In a 400 A tap-off unit the neutral is not switched: one conductor takes it past the breaker to its cable terminal. Datum: the M10 bolt that joins it to the incoming link, with lengths toward the terminal.

- The link is 6 mm thick and ends 15 mm past the bolt. The conductor lies on top of it.
- The terminal block's seat is level with the link's underside. It has an M6 hold-down at 287 mm. The cable lug goes on an M10 stud at 317 mm, which the conductor carries. Both are 20 mm to the side away from the breaker.
- Ribs on the block, 30.6 mm apart and 5 mm high, begin at 275.5 mm. The 42 mm wide lug must clear them.
- The breaker's side is 20 mm from the bolt's centre line.
- It carries 400 A and stays live with the breaker off, so only the joints may be bare.
- 2,000 a year.

Two offsets have to be bridged: 6 mm in height from link to block, and 20 mm sideways. A single 30 x 6 mm copper bar does both. The joggle starts 35 mm from the bolt, clear of the link's end, and drops at 12 degrees with bends of 7.5 mm inside radius, more than one thickness. The sideways step is simply cut into the outline at 1 in 3 and ends before the ribs begin.

At 30 mm wide the bar passes the breaker with 5 mm to spare and fits the ribs. At 6 mm thick it lifts the lug 1 mm above them. The full section runs at 2.2 A/mm², with 2.9 beside the M6 hole.

It is laser cut, joggled on the brake, drilled for its pressed stud and tinned. Epoxy then insulates it between the masked joints.

CAD program (OpenSCAD, mm):

```openscad
// Neutral bar. Joggled over the neutral link. It is not switched, so it is insulated between its joints.
// The bolt to the link is at x = -230.5, y = 0. x runs toward the terminal, y toward the breaker, and z up from the block's seat.

$fn = 96;
eps = 0.01;

KNOB_X = -117;
KNOB_Z = 241;
PITCH = 45;
BAR_W = 30;
BAR_T = 6;
BAR_BEND = 7.5;
BAR_HOLE = 11;
PAD_SPAN = 227;
POLES = [for (k = [-2:1]) KNOB_Z + k * PITCH];  // N, L1, L2, L3
SUPPLY_X = KNOB_X - PAD_SPAN / 2;
LOAD_X = KNOB_X + PAD_SPAN / 2;
JOGGLE = 12;
JOGGLE_AT = 35;
LANE = 55;
BLOCK = [90, 250];
BLOCK_X = 88;
LANES = [for (k = [-2:1]) KNOB_Z + k * LANE];
LUG_X = LOAD_X + 90;
BAR_SCREW_X = LOAD_X + 60;

function heading(a, b) = atan2(b.y - a.y, b.x - a.x);
function left(angle) = [-sin(angle), cos(angle)];

// Arc round corner b, at a distance d to the left of the line a, b, c.
function bend(a, b, c, t, r, d, steps = 12) =
    let (
        from = heading(a, b),
        turn = heading(b, c) - from,
        side = sign(turn),
        radius = r + (side > 0 ? t : 0),
        start = b - radius * tan(abs(turn) / 2) * [cos(from), sin(from)],
        centre = start + side * radius * left(from)
    )
    [for (i = [0:steps]) centre - (side * radius - d) * left(from + turn * i / steps)];

// The line through points, with its bends, moved d to the left.
function bent_line(points, t, r, d) =
    let (n = len(points))
    concat(
        [points[0] + d * left(heading(points[0], points[1]))],
        [for (i = [1:n - 2]) each bend(points[i - 1], points[i], points[i + 1], t, r, d)],
        [points[n - 1] + d * left(heading(points[n - 2], points[n - 1]))]
    );

function reversed(list) = [for (i = [len(list) - 1:-1:0]) list[i]];

// Section of a sheet that lies left of the line through points, with bends of inside radius r.
module bent(points, t, r) {
    polygon(concat(bent_line(points, t, r, 0), reversed(bent_line(points, t, r, t))));
}

module holes(d, places, reach = 12) {
    for (place = places)
        translate(place)
            cylinder(d = d, h = 2 * (reach + eps), center = true);
}

module lug_holes(y) {
    holes(6.6, [[BAR_SCREW_X, y]]);
    holes(10, [[LUG_X, y]]);
}

// Outline of a bar that steps aside, 1 in 3, to its lane.
module spread(start, step) {
    mouth = BLOCK_X - BLOCK[0] / 2;
    middle = [
        [start - BAR_W / 2, 0],
        [mouth - 3 * abs(step), 0],
        [mouth, step],
        [LUG_X + BAR_W / 2, step]
    ];
    polygon(concat(
        [for (p = middle) p - [0, BAR_W / 2]],
        [for (p = reversed(middle)) p + [0, BAR_W / 2]]
    ));
}

step = SUPPLY_X + JOGGLE_AT;
run = BAR_T / tan(JOGGLE);
aside = LANES[0] - POLES[0];
line = [
    [SUPPLY_X - BAR_W / 2, BAR_T],
    [step, BAR_T],
    [step + run, 0],
    [LUG_X + BAR_W / 2, 0]
];

module bar() {
    difference() {
        intersection() {
            rotate([90, 0, 0])
                linear_extrude(2 * LANE, center = true)
                    bent(line, BAR_T, BAR_BEND);
            translate([0, 0, -eps])
                linear_extrude(2 * BAR_T + 2 * eps)
                    spread(SUPPLY_X, aside);
        }
        holes(BAR_HOLE, [[SUPPLY_X, 0]]);
        lug_holes(aside);
    }
}

bar();
```
